The moving finger of a sheet-metal clamp is carried on a block at the end of a swinging arm. Three of a gripper's four clamps use this block, which makes 18 a year.

Datum: the corner where the arm's seat and the finger's seat meet, at right angles; both are 22 mm wide.
- Arm's seat: an M8 screw 35 mm from the corner, entering 14 mm; an M6 at 8 mm, entering 10.5 mm; 6 mm dowels at 24 and 46 mm, which enter 10 mm and slip in by hand.
- Finger's seat: an M8 screw at 43 mm, driven through the block into the finger; two 6 mm dowels at 32 and 54 mm, which stay in the block.
- Load: the sheet presses the finger onto its seat 75 mm from the arm's seat, with 1,100 N, rarely 5.4 kN.
- The block swings with the arm in about 1 s, so it should be light.

The two seats ask for an angle. Milled from 7075 bar, it is strong for its weight, and both seats and their holes come true to each other.

The leg on the arm is 20 mm thick and 55 mm long, and holds the threads. The leg under the finger is 22 mm thick and reaches 62 mm out. The inside corner has a 6.5 mm radius, which suits a 12 mm cutter.

The sheet tries to peel the block off the arm at the corner. The M6 sits there, 8 mm from it, 47 mm from the edge about which the block would tip.

Rarely, 5.4 kN acts 65 mm from the middle of the upright leg: 350 N m. If the section through the M8 thread took it all, (22 - 8) x 20² / 6 = 933 mm³, the stress would be about 380 MPa, still below the yield of 7075-T6.

The arm's dowel holes are reamed 6.02 mm to slip, the finger's 5.98 mm to press.

CAD program (build123d, mm):

```python
"""Arm block B.

The origin lies on the axis about which the arm swings, midway across the block's width.
The datum corner is at x = 35, y = -75; the arm's seat looks toward -x, the finger's seat toward +y.
"""

from functools import cache
from build123d import *

RIGHT = (1, 0, 0)
LEFT = (-1, 0, 0)
REAR = (0, 1, 0)
G18 = 9.728  # G1/8 air port
INSERT = 16
PITCH = {4: 0.7, 5: 0.8, 6: 1, 8: 1.25, 10: 1.5, G18: 0.907, INSERT: 1.5}
TAP_DRILL = {4: 3.3, 5: 4.2, 6: 5, 8: 6.8, 10: 8.5, G18: 8.8, INSERT: 14.5}
CLEARANCE = {4: 4.5, 5: 5.5, 6: 6.6, 8: 9, 10: 11}
LEAD_IN = 0.5
DOWEL = 6
DOWEL_DEPTH = 12
DOWEL_SEAT = 5.98
DOWEL_SLIP = 6.02  # the jaws come apart for shimming, and slip over their pairs of dowels by hand
INSIDE_R = 6.5  # the inside corners of angles and fingers are round, for a 12 mm cutter
TAB_END = -130
TAB_X = (4, 27)
YOKE_SCREW_Y = -83
YOKE_THREAD = 13
JAW = 22
JAW_LEG = 22
SHORT_PITCH = 11
FINGER_HOLES_X = 78
SPACER, TAB_HOLES_Y, BLOCK_Y, BLOCK_TIP, BLOCK_LEG, BLOCK_CORNER = 8, -110, -75, 97, 20, 9
BLOCK_X = TAB_X[1] + SPACER


def toward(at, way, x=None):
    """A place whose z axis looks along way."""
    return Location(Plane(origin=at, x_dir=x, z_dir=way))


def outline(points, rounds=None, bevels=None):
    """Adds a polygon to the open sketch; rounds and bevels give a radius or a chamfer by the corner's number."""
    with BuildSketch() as shape:
        Polygon(*points, align=None)
        corner = lambda k: shape.vertices().sort_by_distance((*points[k], 0))[0]
        for k, r in (rounds or {}).items():
            fillet(corner(k), r)
        for k, c in (bevels or {}).items():
            chamfer(corner(k), c)
    add(shape.sketch if shape.face().normal_at().Z > 0 else -shape.face())


@cache
def hole_form(steps):
    (mouth, _), level = steps[0], LEAD_IN
    points = [(0, 0), (mouth / 2 + LEAD_IN, 0)]
    for d, depth in steps:
        points += [(d / 2, -level), (d / 2, -depth)]
        level = depth
    with BuildPart() as form:
        with BuildSketch(Plane.XZ):
            Polygon(*points, (0, -level), align=None)
        revolve(axis=Axis.Z)
    return form.part


def holes(points, way, *steps):
    """Holes in the face that looks along way, each with a lead-in; steps are (diameter, depth) from the mouth in."""
    with Locations(*[toward(p, way) for p in points]):
        add(hole_form(steps), mode=Mode.SUBTRACT)


def blind_threads(points, way, d, depth):
    holes(points, way, (d, depth), (TAP_DRILL[d], depth + round(3 * PITCH[d])))


def short_row(centre, along):
    """Dowel, screw, dowel: the screw's place and the dowels'."""
    c, a = Vector(centre), Vector(along)
    return [c], [c - a * SHORT_PITCH, c + a * SHORT_PITCH]


def row_holes(row, way, depth, tapped=False, dowel=DOWEL, dowel_depth=None):
    holes(row[0], way, (8 if tapped else CLEARANCE[8], depth))
    holes(row[1], way, (dowel, dowel_depth or depth))


x, y = BLOCK_X + BLOCK_LEG, BLOCK_Y - JAW_LEG
with BuildPart() as block:
    with BuildSketch():
        outline([(BLOCK_X, TAB_END), (x, TAB_END), (x, y), (BLOCK_TIP, y), (BLOCK_TIP, BLOCK_Y), (BLOCK_X, BLOCK_Y)], rounds={2: INSIDE_R}, bevels={1: BLOCK_CORNER / 2})
    extrude(amount=JAW / 2, both=True)
    row_holes(short_row((BLOCK_X, TAB_HOLES_Y, 0), REAR), LEFT, BLOCK_LEG, tapped=True, dowel=DOWEL_SLIP, dowel_depth=DOWEL_DEPTH)
    blind_threads([(BLOCK_X, YOKE_SCREW_Y, 0)], LEFT, 6, YOKE_THREAD)
    row_holes(short_row((FINGER_HOLES_X, BLOCK_Y, 0), RIGHT), REAR, JAW_LEG, dowel=DOWEL_SEAT)

result = block.part
```
